An arm swings a gear idler 6.4° in and out of mesh in an aircraft servo. Origin: its pivot, a Ø8 motor shaft with a Ø6 tip; x runs to the idler; heights are from the base plate's inner face.

The idler turns on a Ø6 axle at (25.55, 0), loads it with 280 N, measures Ø36.4 and has a bush from 4.5 to 16.5 mm. A pinion 11.8 long, from 4.6 mm, sits on the pivot. A link pulls with up to 146 N on a pin at (36, −15), from 19.5 mm upward. A return spring hooks on at (−16, 0), at 17.7 mm. A Ø42 gear at (10.7, 25.4), from 4.6 to 9.6 mm, must pass the arm endways when the frame is closed. A bush flange fills the first 1.0 mm. Yearly need: 1,500.

The idler needs support on both sides, so the arm is a U: two cheeks 12.4 mm apart joined by a web, from 2 mm DC01. Laser cutting and two bends suit the quantity. Bending can't hold bore alignment, so all bores are reamed afterwards in one jig; then the arm is zinc plated.

The pivot bores are Ø8 in front and Ø10 behind, for flanged dry bushes on the shaft's tip and its full diameter. The axle holes are Ø6.

The front cheek is hollowed to a radius of 21.3 mm round the gear's axis, 0.3 more than the gear, so it slips past during assembly. That still leaves 2.2 mm beside the bush bore. Only the rear cheek carries the ear for the link's pin and the Ø2 hole for the spring.

The web lies 13 mm behind the pivot line and ends at x = 9, which keeps it 1.7 mm clear of the idler's teeth. It runs back to x = −26.

The model, in CadQuery:

```python
"""Engage arm. z = 0 is the front cheek's outer face, 2.3 mm above the base plate's inner face."""

import math
import cadquery as cq


def polar(radius, angle, centre=(0, 0)):
    return centre[0] + radius * math.cos(math.radians(angle)), centre[1] + radius * math.sin(math.radians(angle))


def heading(start, end):
    return math.degrees(math.atan2(end[1] - start[1], end[0] - start[0]))


def corner_angle(a, b, opposite):
    """The angle between the sides a and b of a triangle."""
    return math.degrees(math.acos((a * a + b * b - opposite * opposite) / (2 * a * b)))


LEAD_IN = 0.3
OUTPUT = (13.5, -12.5)
MOTOR = (2, 12.5)
MODULE = 0.7
PINION_Z, IDLER_Z, IDLER_PINION_Z, GEAR_Z = 23, 50, 26, 58
ARM_L = MODULE * (PINION_Z + IDLER_Z) / 2
IDLER_TO_GEAR = MODULE * (IDLER_PINION_Z + GEAR_Z) / 2
ARM_ANGLE = heading(MOTOR, OUTPUT) - corner_angle(ARM_L, math.dist(MOTOR, OUTPUT), IDLER_TO_GEAR)
SHEET_T, BEND_R = 2, 2
ARM_W = 16.4
ARM_BACK, ARM_TAIL, ARM_WEB_END, ARM_NECK = 13, 26, 9, 7
ARM_HEEL = BEND_R + SHEET_T - ARM_BACK
FRONT_PIVOT_R, REAR_PIVOT_R, ARM_EYE_R, GEAR_PASS = 6.2, 8, 6.5, 0.3
EAR = (36, -15)
EAR_R = 5.5
EAR_HOLE = 6
BUSH_D = 8
PIVOT_BUSH_D = 10
AXLE_D = 6
SPRING_HOLE = 2
SPRING_ARM = 16


def lever(length, hub_r, eye_r):
    lean = math.degrees(math.acos((hub_r - eye_r) / length))
    return (
        cq.Workplane("XY")
        .moveTo(*polar(hub_r, lean))
        .threePointArc((-hub_r, 0), polar(hub_r, -lean))
        .lineTo(*polar(eye_r, -lean, (length, 0)))
        .threePointArc((length + eye_r, 0), polar(eye_r, lean, (length, 0)))
        .close()
        .extrude(SHEET_T)
    )


def tip_diameter(teeth):
    return round(MODULE * (teeth + 2), 1)


def fillet_corner(body, corner, radius):
    """Rounds the upright edge nearest to the corner."""
    nearest = cq.selectors.NearestToPointSelector((*corner, SHEET_T / 2))
    return body.edges("|Z").edges(nearest).fillet(radius)


def plain_cheek(pivot_r):
    """A cheek of the arm as far as the heel of its bend: pivot at the origin, idler on +x, the web along -y."""
    cheek = (
        cq.Workplane("XY")
        .moveTo(ARM_L, ARM_EYE_R)
        .lineTo(0, pivot_r)
        .lineTo(-pivot_r, pivot_r)
        .lineTo(-ARM_TAIL, -ARM_NECK / 2)
        .lineTo(-ARM_TAIL, ARM_HEEL)
        .lineTo(ARM_WEB_END, ARM_HEEL)
        .lineTo(ARM_WEB_END, -ARM_EYE_R)
        .lineTo(ARM_L, -ARM_EYE_R)
        .threePointArc((ARM_L + ARM_EYE_R, 0), (ARM_L, ARM_EYE_R))
        .close()
        .extrude(SHEET_T)
    )
    for corner, radius in (((-pivot_r, pivot_r), pivot_r), ((-ARM_TAIL, -ARM_NECK / 2), 2 * SHEET_T), ((ARM_WEB_END, -ARM_EYE_R), SHEET_T / 2)):
        cheek = fillet_corner(cheek, corner, radius)
    return cheek


def front_cheek():
    """Hollowed, so that it passes the output gear as the frame is closed."""
    gear = polar(math.dist(MOTOR, OUTPUT), heading(MOTOR, OUTPUT) - ARM_ANGLE)
    return (
        plain_cheek(FRONT_PIVOT_R)
        .pushPoints([gear])
        .circle(tip_diameter(GEAR_Z) / 2 + GEAR_PASS)
        .cutBlind(SHEET_T)
    )


def rear_cheek():
    """With the ear for the link's pin, and the hole for the spring's hook."""
    eye = (ARM_L, 0)
    ear = (
        lever(math.dist(eye, EAR), ARM_EYE_R, EAR_R)
        .rotate((0, 0, 0), (0, 0, 1), heading(eye, EAR))
        .translate((*eye, 0))
    )
    cheek = fillet_corner(plain_cheek(REAR_PIVOT_R).union(ear), (ARM_L, -ARM_EYE_R), 2 * SHEET_T)
    return cheek.pushPoints([(-SPRING_ARM, 0)]).circle(SPRING_HOLE / 2).cutBlind(SHEET_T)


# the web with its two bends
outer_r = BEND_R + SHEET_T
low, high = (ARM_HEEL, outer_r), (ARM_HEEL, ARM_W - outer_r)
web = (
    cq.Workplane("YZ", origin=(-ARM_TAIL, 0, 0))
    .moveTo(ARM_HEEL, 0)
    .threePointArc(polar(outer_r, 225, low), (-ARM_BACK, outer_r))
    .lineTo(-ARM_BACK, ARM_W - outer_r)
    .threePointArc(polar(outer_r, 135, high), (ARM_HEEL, ARM_W))
    .lineTo(ARM_HEEL, ARM_W - SHEET_T)
    .threePointArc(polar(BEND_R, 135, high), (SHEET_T - ARM_BACK, ARM_W - outer_r))
    .lineTo(SHEET_T - ARM_BACK, outer_r)
    .threePointArc(polar(BEND_R, 225, low), (ARM_HEEL, SHEET_T))
    .close()
    .extrude(ARM_TAIL + ARM_WEB_END)
)

front = front_cheek().pushPoints([(0, 0)]).circle(BUSH_D / 2).cutBlind(SHEET_T)
rear = rear_cheek().pushPoints([(0, 0)]).circle(PIVOT_BUSH_D / 2).cutBlind(SHEET_T)
arm = web.union(front).union(rear.translate((0, 0, ARM_W - SHEET_T)))

arm = (
    arm.copyWorkplane(cq.Workplane("XY", origin=(0, 0, ARM_W)))
    .pushPoints([(ARM_L, 0)])
    .hole(AXLE_D)
    .pushPoints([EAR])
    .hole(EAR_HOLE)
)

# lead-ins for the bushes and the axle
arm = arm.faces("<Z").edges("%CIRCLE").filter(lambda e: e.IsClosed()).chamfer(LEAD_IN)
arm = (
    arm.faces(">Z")
    .edges("%CIRCLE")
    .filter(lambda e: e.IsClosed() and abs(2 * e.radius() - PIVOT_BUSH_D) < 1e-3)
    .chamfer(LEAD_IN)
)

result = arm
```
